Needed 150 times a year, this rail joins two opposite legs of an indoor dining table directly under its top, and must carry 1,000 N at mid-length, alone if need be, with nothing hanging below it to catch knees. From the centre of its underside (x along, z up), flat leg faces 62 mm wide and 60 mm high stand at x = ±292.5 mm, each with two 12 mm dowels projecting 30 mm, at y = 16, z = 15 and y = −16, z = 45 at the +x end and turned half a turn about z at the other; a crossing rail 62 mm wide fills z = 30 to 60 at the middle, held by a 5 × 55 mm countersunk screw from below. The tabletop rests at z = 60, with M8 threads at x = ±240 starting 5 mm up in holes 22 mm deep, for M8 × 65 cap bolts with 24 × 2 mm washers, tightened to 1.9 kN.

Solid oak, 62 × 60 × 585 mm, fills the space between the legs and lies flush with them. The crossing rail takes the upper half at the middle, so I rout a notch there 30 mm deep and 62.2 mm wide, with 0.2 mm for glue.

That is the weak section. 1,000 N over 585 mm gives 146 N m, and with the screw's 10 mm countersink taken off the width the stress is under 19 MPa, far below oak's 90 MPa or so.

Bolt length sets the recesses. At 15 mm deep they put the bolt tips 18 mm into the top: 13 mm of thread engaged and 4 mm short of the hole's floor. Washer and 8 mm head take 10 mm, so they stay 5 mm clear of knees.

Each recess is 26 mm wide and ends 8.5 mm short of the 31 mm deep dowel holes. The 10 mm bolt holes give 1 mm of play all round if the cross is glued slightly out of square.

CAD program (CadQuery, mm):

```python
"""Under rail."""

import cadquery as cq

FRAME_W = 62  # legs, stretchers and rails lie flush
EASE = 1.5  # radius of their free edges; it stops at every joint
BAR_L, BAR_H = 585, 60
LAP_W = FRAME_W + 0.2  # with room for glue
DOWEL_D, DOWEL_L = 12, 60
DOWEL_INSET = 15  # from a bar's faces
DOWEL_DEPTH = DOWEL_L / 2 + 1
DOWEL_Y = FRAME_W / 2 - DOWEL_INSET
BAR_DOWELS = [(DOWEL_Y, DOWEL_INSET), (-DOWEL_Y, BAR_H - DOWEL_INSET)]  # diagonal: one low, one high
SCREW_HEAD = 10
SCREW_CLEAR, SCREW_PILOT = 5.5, 3.5
PILOT_COVER = 4  # wood left over the pilot hole
BOLT_R = 240  # from the centre
BOLT_CLEAR = 10
RECESS_D, RECESS_DEPTH = 26, 15  # keeps washer and head clear of knees
ON_BASE = (True, True, False)


def cross_bar(notch_above):
    """Half of a cross, lying on z = 0 along x. The lap screw comes from below."""
    lap = cq.Workplane("XY").box(LAP_W, FRAME_W, BAR_H, centered=ON_BASE)
    notch = (
        cq.Workplane("XY")
        .workplane(offset=BAR_H / 2 if notch_above else 0)
        .box(LAP_W, FRAME_W, BAR_H / 2, centered=ON_BASE)
    )
    dowels = (
        cq.Workplane("YZ", origin=(BAR_L / 2, 0, 0))
        .pushPoints(BAR_DOWELS)
        .circle(DOWEL_D / 2)
        .extrude(-DOWEL_DEPTH)
    )
    bar = (
        cq.Workplane("XY")
        .box(BAR_L, FRAME_W, BAR_H, centered=ON_BASE)
        .edges("|X")
        .fillet(EASE)
        .union(lap)  # square edges fill the other bar's notch
        .cut(notch)
        .cut(dowels)
        .cut(dowels.rotate((0, 0, 0), (0, 0, 1), 180))
    )
    underside = bar.faces("<Z").workplane(origin=(0, 0, 0))
    if notch_above:
        return underside.cskHole(SCREW_CLEAR, SCREW_HEAD, 90)
    return underside.hole(SCREW_PILOT, BAR_H - PILOT_COVER)


notch_above = True

bar = (
    cross_bar(notch_above)
    .faces("<Z")
    .workplane(origin=(0, 0, 0))
    .pushPoints([(BOLT_R, 0), (-BOLT_R, 0)])
    .cboreHole(BOLT_CLEAR, RECESS_D, RECESS_DEPTH)
)

result = bar
```
